The moving inner tube of a telescopic robot arm is driven by a toothed belt that runs beside it. Your part joins the two. Datum: the belt's toothed land and middle line.

The belt is 16 mm wide with a 2 mm back. A toothed plate 180 mm long grips both its ends and has six M4 threads, at −70, 0 and 70 mm, 13 mm each side of the middle. The tube is 50 mm square. Its flat face lies 19.1 mm above the land, on the belt's back side, and its middle is 42 mm to the side. A T-slot for M6 runs along that middle.

A guide rail runs under the tube, its top 12.5 mm below the tube's face. Two guide blocks on it leave 66.5 mm free lengthwise; their sides are 20 mm from the belt's middle. The pull reaches 880 N and changes at every start and stop. 30 a year.

The belt is out to one side, so the part is a clamping body with a tongue that reaches across to the tube.

The body is 180 x 34 x 19.1 mm. A channel 17 mm wide and 2 mm deep takes the belt's back, while the shoulders bear on the toothed plate.

The tongue has to pass between the tube and the rail. At 11.5 mm thick it clears the rail by 1 mm, and at 56 mm long it has about 5 mm to each guide block. The heads of its two M6 screws are sunk 6.5 mm so that they clear the rail too. Radii of 6.5 mm ease the corners where it leaves the body.

Screws in a T-slot hold by friction only, and under this changing load they could creep. Two 6 mm dowels, 36 mm apart and 29 mm from the belt, fix the position. Each takes about 0.8 kN: 440 N direct, and 880 x 29/36 = 709 N across.

It is milled from 6061 plate and anodised.

The model, in build123d:

```python
"""Inner anchor."""

from build123d import *

CLEAR = {3: 3.4, 4: 4.5, 5: 5.5, 6: 6.6, 8: 9.0, 10: 11.0, 12: 13.5, 16: 17.5}  # ISO 273, medium
COUNTERBORE = {3: 6.5, 4: 8.0, 5: 9.5, 6: 11.0, 8: 15.0, 10: 18.0}
GUIDES = {  # ISO 12090 ball guides
    25: dict(rail_w=23, rail_h=22, screw=6, bolt_hole=7, seat=13, block_w=48, block_h=40, block_l=84, steel_l=58, holes=(35, 35), thread=8),
    20: dict(rail_w=20, rail_h=17.5, screw=5, bolt_hole=6, seat=9, block_w=44, block_h=30, block_l=77.5, steel_l=50.5, holes=(32, 36), thread=6),
}
BELT_BACK = 2


def grid(us, vs):
    return [(u, v) for u in us for v in vs]


def pair(gap, middle=0):
    return (middle - gap / 2, middle + gap / 2)


TELESCOPE = dict(teeth=20, r=30.9, belt=16, span=920, idler=20, bearing="6001")
HEAD_CLAMP = dict(l=120, w=34, t=8, screw=4, holes=grid((-40, 0, 40), pair(26)), belt=TELESCOPE["belt"])
INNER_CLAMP = dict(HEAD_CLAMP, l=180, holes=grid((-70, 0, 70), pair(26)))
SMALL_DOWEL_D = 6
STAGE_D = 40
GUIDE_X = -16
BELT_X = 26
INNER_SIDE = 50
INNER_PIN_X = 13
INNER_Y = -STAGE_D / 2 - GUIDES[20]["block_h"] - INNER_SIDE / 2
INNER_ANCHOR_H = -INNER_Y - INNER_SIDE / 2 - TELESCOPE["r"]
TONGUE_L, TONGUE_T, TONGUE_R, TONGUE_HOLES = 56, 11.5, 6.5, pair(36)
STRAP_T = 5
CUT = Mode.SUBTRACT


def way(side):
    return Vector(*[float(side[0] + "1") * (axis == side[1]) for axis in "xyz"])


def point(side, level, spot):
    coordinates = list(spot)
    coordinates.insert("xyz".index(side[-1]), level)
    return Vector(*coordinates)


def sites(side, level, spots, origin=Vector(), x=None):
    """A location at each spot, its z looking out of the face."""
    x = x or ("+y" if side[1] == "x" else "+x")
    return [Location(Plane(origin + point(side, level, spot), way(x), way(side))) for spot in spots]


def outline(*corners):
    """A sketch through corners (u, v) or (u, v, radius)."""
    with BuildSketch(mode=Mode.PRIVATE) as shape:
        Polygon(*[corner[:2] for corner in corners], align=None)
        for u, v, radius in (corner for corner in corners if len(corner) == 3):
            fillet(shape.vertices().sort_by_distance((u, v, 0))[0], radius)
    return shape.sketch


def panel(us, vs, radius=0):
    """A rectangular sketch between two values of u and two of v."""
    with BuildSketch(mode=Mode.PRIVATE) as shape:
        with Locations((sum(us) / 2, sum(vs) / 2)):
            Rectangle(abs(us[1] - us[0]), abs(vs[1] - vs[0]))
        if radius:
            fillet(shape.vertices(), radius)
    return shape.sketch


def prism(axis, span, sketch, mode=Mode.ADD):
    """Extrudes a sketch between two levels of an axis."""
    plane = {"x": Plane.YZ, "y": Plane.XZ, "z": Plane.XY}[axis]
    extrude(Pos(point(axis, min(span), (0, 0))) * (plane * sketch), max(span) - min(span), dir=way("+" + axis), mode=mode)


def block(xs, ys, zs, radius=0, mode=Mode.ADD):
    prism("z", zs, panel(xs, ys, radius), mode)


def turned(*corners, mode=Mode.ADD):
    """Revolves corners (radius, z) about z."""
    return revolve(Plane.XZ * outline(*corners), Axis.Z, mode=mode)


def sink(side, level, spots, *steps):
    """Holes whose wall runs through steps (diameter, depth)."""
    with BuildPart(mode=Mode.PRIVATE) as tool:
        turned((0, 0), *[(d / 2, -depth) for d, depth in steps], *[(0, -steps[-1][1])] * bool(steps[-1][0]))
    with Locations(*sites(side, level, spots)):
        add(tool.part, mode=CUT)


def drill(side, level, spots, d, depth):
    sink(side, level, spots, (d, 0), (d, depth))


def seat(side, level, spots, d, depth):
    """A fitting bore with a lead-in of 0.5."""
    sink(side, level, spots, (d + 1, 0), (d, 0.5), (d, depth))


def counterbore(side, level, spots, screw, sunk, depth):
    sink(side, level, spots, (COUNTERBORE[screw], 0), (COUNTERBORE[screw], sunk), (CLEAR[screw], sunk), (CLEAR[screw], depth))


def anchor_body(clamp, height):
    """Bears on the toothed plate; its channel takes the belt's back."""
    block(pair(clamp["l"]), pair(clamp["w"]), (0, height))
    block(pair(clamp["l"]), pair(clamp["belt"] + 1), (0, BELT_BACK), mode=CUT)
    drill("-z", 0, clamp["holes"], CLEAR[clamp["screw"]], height)


reach, under = BELT_X - GUIDE_X, INNER_ANCHOR_H - TONGUE_T
with BuildPart() as piece:
    block(pair(TONGUE_L), (0, reach + 12), (under, INNER_ANCHOR_H))
    anchor_body(INNER_CLAMP, INNER_ANCHOR_H)
    fillet([piece.edges().sort_by_distance((x, INNER_CLAMP["w"] / 2, under + TONGUE_T / 2))[0] for x in pair(TONGUE_L)], TONGUE_R)
    counterbore("-z", under, grid(TONGUE_HOLES, (reach,)), 6, TONGUE_T - STRAP_T, TONGUE_T)
    seat("-z", under, grid(TONGUE_HOLES, (reach - INNER_PIN_X,)), SMALL_DOWEL_D, TONGUE_T)

result = piece.part
```
